The debris bag of a pool cleaner hooks onto two opposed pins on the suction tube. For repairs, the cleaner's cowl must lift off over the tube, and with the pins in place it can't. So they have to come out and go back many times, without tools that a dealer might lack.

Datum: the flat seat on the tube's outside.

- Tube: a hole of 6.6 mm at its inner end and 6.75 mm at the seat, through a wall of up to 4.3 mm.
- Bag collar: hooks round a 6.5 mm shank, under a head of 9.5 mm whose end lies 9.8 mm out.
- It may stand at most 3 mm into the tube, where debris passes.
- Load: a full bag of 0.5 kg, at worst all on one pin.
- Chlorinated water and sun.
- 60,000 a year.

A snap fit needs no loose screw or nut, and nothing that could drop into the tube. From its inner end the pin is split by a 1.4 mm slit into two legs, each with a barb standing out 0.4 mm. Pressed into the hole, the legs close, then spring out behind the wall. To remove the pin, one pinches the legs from inside the tube.

Each barb is the shank's own round, set off to its side. Once the legs close, the barbs therefore fit the hole, which a larger round would not. They start 4.4 mm from the seat, just beyond the thickest wall, and end 2 mm further in.

A flange of 9.5 mm rests on the seat. Between it and the head the shank is left free for the collar.

Acetal bears repeated snapping up to a strain of about 3%. The legs must bend by 0.33 mm to pass the hole, and have their outer face 1.34 mm from the neutral axis. With a slit that ended in the flange, 1 mm outside the seat, they would be 5.4 mm long from the slit's end to the barb, and the strain would be 3 × 0.33 × 1.34 / 5.4² = 4.5%. So the slit runs on through the flange to 6 mm outside the seat: legs of 10.4 mm are strained by 3 × 0.33 × 1.34 / 10.4² = 1.2%, or about 1.5% since the flange stiffens them.

The split shank still carries the bag's 5 N. Hung midway along the free shank, 4.8 mm out, the bag presses one leg onto the hole's outer edge with 5 × (4.8 + 4.3) / 4.3 = 11 N, 6 mm from the slit's end. A leg's section modulus is 3.2 mm³, so the stress is 11 × 6 / 3.2 = 21 MPa, about a third of acetal's yield stress. The pin is moulded lying down, with a blade for the slit in each half, and a slide forms the 3.6 mm bore that thins the legs.

CAD program (build123d, mm):

```python
"""Bayonet pin. The origin lies on its seat. Its split end is pinched from inside the tube to take it out.
Each leg's barb is the shank's own round, set off to that side, so that it passes the hole once the legs close."""

import math
from build123d import *

DRAFT = 1
SUB = Mode.SUBTRACT
TUBE_D = 72
BAYONET_D = 6.5
BAYONET_HEAD = 9.5
BAYONET_Y = 47
BAYONET_SLIT = 6  # how far outside the seat the slit ends: it runs through the flange, so that the legs are long enough to snap many times
BAYONET_SEAT, BAYONET_GRIP, BAYONET_BARB = TUBE_D / 2 + 1.2, 4.4, 0.4  # they snap into the tube's wall, and come out to let the cowl lift off


def outline(*corners):
    """A face through corners (u, v), or (u, v, radius) where the corner is rounded."""
    if sum(a[0] * b[1] - a[1] * b[0] for a, b in zip(corners, corners[1:] + corners[:1])) < 0:
        corners = corners[::-1]
    face = Face(Wire.make_polygon([c[:2] for c in corners]))
    for u, v, radius in (c for c in corners if len(c) > 2):
        face = face.fillet_2d(radius, [min(face.vertices(), key=lambda p: math.hypot(p.X - u, p.Y - v))])
    return face


def turned(*corners, at=(0, 0, 0), along=(0, 0, 1)):
    """The solid of revolution of corners (radius, height)."""
    return Plane(at, z_dir=along) * Solid.revolve(Plane.XZ * outline(*corners), 360, Axis.Z)


def rod(start, end, d, d_end=None):
    """A cylinder or cone between two points."""
    way = Vector(end) - Vector(start)
    plane = Plane(start, z_dir=way)
    return Solid.make_cone(d / 2, d_end / 2, way.length, plane) if d_end else Solid.make_cylinder(d / 2, way.length, plane)


def post(x, y, z0, z1, d, draft=DRAFT):
    """An upright boss or hole of diameter d at z0 that narrows toward z1; a negative draft widens it."""
    return rod((x, y, z0), (x, y, z1), d, draft and d - 2 * abs(z1 - z0) * math.tan(math.radians(draft)))


def drafted(face, z0, z1, draft=DRAFT):
    """The outline at z0, drawn to z1 with draft."""
    height = abs(z1 - z0)
    if draft < 0:
        wide = face.outer_wire().offset_2d(height * math.tan(math.radians(-draft)), Kind.INTERSECTION)
        return drafted(Face(wide), z1, z0, -draft)
    solid = Solid.extrude_taper(face, (0, 0, height), draft) if draft else Solid.extrude(face, (0, 0, height))
    return Pos(0, 0, z0) * (solid if z1 > z0 else solid.mirror(Plane.XY))


def pad(x0, x1, y0, y1, z0, z1, radius=0, draft=DRAFT):
    """A block with its sizes at z0 that narrows toward z1."""
    corner = (radius,) if radius else ()
    return drafted(outline(*((x, y, *corner) for x, y in ((x0, y0), (x1, y0), (x1, y1), (x0, y1)))), z0, z1, draft)


def bayonet_bore():
    return post(0, 0, -BAYONET_GRIP - 2, BAYONET_Y - BAYONET_SEAT - 2, 3.6)


r, head, top, tip = BAYONET_D / 2, BAYONET_HEAD / 2, BAYONET_Y - BAYONET_SEAT, -BAYONET_GRIP - 2
with BuildPart() as pin:
    revolve(Plane.XZ * outline((0, -BAYONET_GRIP), (r, -BAYONET_GRIP), (r, 0), (head, 0), (head, 1.4), (r, 2.8), (r, top - 3), (head, top - 2.4), (head, top, 0.8), (0, top)), Axis.Z)
    for s in (-1, 1):
        add(turned((0, tip), (r - 0.8, tip), (r, -BAYONET_GRIP - 0.4), (r, -BAYONET_GRIP), (0, -BAYONET_GRIP), at=(s * BAYONET_BARB, 0, 0)))
    add(bayonet_bore(), mode=SUB)
    for s in (-1, 1):
        add(Plane.XZ * pad(-0.7, 0.7, tip - 1, BAYONET_SLIT, 0, s * (head + 1), 0.6, -DRAFT), mode=SUB)

result = pin.part
```
